Coils of 0.95 mm enamelled wire, 20 turns to a tooth, are wound straight onto a motor's stator and must not chafe on its steel edges; they run at up to 30 V and are varnished afterwards. The steel stack is 25 mm high and 140 mm across, with 36 teeth 4.6 mm wide, slots that begin at 50 mm radius, and tooth tips that spread from 67.5 mm radius. This part protects one end of the stack and half the slots' depth, with 5.4 mm free beyond the end face, and the same piece must serve both ends: 40,000 a year.

Since one shape serves both ends, a single mould makes all 40,000. PA6-GF30 is stiff enough to take the pull of the wire in thin walls.

The piece is a ring with 36 bridges over the teeth, 0.9 mm thick, and sleeves that reach 12.2 mm into the slots. Two of them cover 24.4 of the 25 mm, so they can't meet and hold each other off the steel. The 0.6 mm left bare relies on the wire's enamel and the varnish, which is enough at 30 V.

The sleeves start with 0.05 mm of play on the tooth. They are 0.9 mm thick at the end face and taper by 0.5° on both sides to about 0.7 mm, which frees them from the mould and lets them find the slots. Cheeks 3.6 mm high at the inner and outer end of each bridge keep the turns from sliding off, within the 5.4 mm.

The long edges of the bridges, where each turn bends down into the slot, are rounded to 0.5 mm, about half the wire's thickness, because a square edge of glass-filled nylon can cut the enamel as the wire is pulled tight. The 0.9 mm walls leave room for it: 1.07 mm of nylon remains over the tooth's edge.

The part in CadQuery (millimetres):

```python
"""Slot insulator. Covers one end of the stack, z = 0, and lines the slots to the middle."""

from math import cos, radians, sin, tan
import cadquery as cq

SLOTS = 36
STATOR_D = 140
YOKE_R = 50
TOOTH_W = 4.6
SHOE_X = 67.5
LINER_T, LINER_H, LINER_DRAFT, LINER_PLAY, CHEEK_H = 0.9, 12.2, 0.5, 0.05, 3.6
LINER_EDGE_R = 0.5              # about half the wire's thickness


def lean(height, angle):
    return height * tan(radians(angle))


def turned_by(point, angle):
    x, y = point
    return x * cos(radians(angle)) - y * sin(radians(angle)), x * sin(radians(angle)) + y * cos(radians(angle))


HALF_SLOT = 180 / SLOTS


def about_slot(points):
    """Points beside a tooth on +x, and their mirror images beside the next tooth: a slot on +x."""
    side = [turned_by(p, -HALF_SLOT) for p in points]
    return side + [(x, -y) for x, y in reversed(side)]


def around(piece, start=0):
    """One copy of a piece per slot, the first turned by start."""
    shape = piece.val()
    return cq.Workplane("XY").polarArray(0, start, 360, SLOTS).eachpoint(lambda loc: shape.moved(loc))


LINER_R = YOKE_R + 0.15
LINER_Y = TOOTH_W / 2 + LINER_PLAY + LINER_T

inner, outer, taper, top = LINER_R, SHOE_X - 0.1, lean(LINER_H, LINER_DRAFT), lean(CHEEK_H, 1.5)
tooth, far = TOOTH_W / 2 + LINER_PLAY, STATOR_D / 2


def gap(grow, z):
    corners = about_slot([(inner + LINER_T - grow, LINER_Y - grow), (far, LINER_Y - grow)])
    return cq.Wire.makePolygon([cq.Vector(x, y, z) for x, y in corners], close=True)


slot = cq.Workplane(obj=cq.Solid.makeLoft([gap(taper, -LINER_H), gap(0, 0), gap(top, CHEEK_H)], True))

steel = (
    cq.Workplane("YZ", origin=(YOKE_R - 2, 0, 0))
    .polyline([(-tooth, 0), (-tooth - taper, -LINER_H), (tooth + taper, -LINER_H), (tooth, 0)])
    .close()
    .extrude(far - YOKE_R)
)

# round where the turns are pulled over it; its ends lie inside the cheeks
bridge = (
    cq.Workplane("YZ", origin=(inner + 0.5, 0, 0))
    .polyline([(-LINER_Y, 0), (LINER_Y, 0), (LINER_Y, LINER_T), (-LINER_Y, LINER_T)])
    .close()
    .extrude(outer - inner - 1)
    .edges("|X and >Z")
    .fillet(LINER_EDGE_R)
)

# the low floor between the bridges goes with the slots
insulator = (
    cq.Workplane("XZ")
    .polyline([
        (inner + taper, -LINER_H), (outer - taper, -LINER_H), (outer, 0), (outer - top, CHEEK_H),
        (outer - 1.1, CHEEK_H), (outer - 1.2, LINER_T / 2), (inner + 1.2, LINER_T / 2),
        (inner + 1.1, CHEEK_H), (inner + top, CHEEK_H), (inner, 0),
    ])
    .close()
    .revolve(360, (0, 0, 0), (0, 1, 0))
    .union(around(bridge))
    .cut(around(steel))
    .cut(around(slot, HALF_SLOT))
)

result = insulator
```
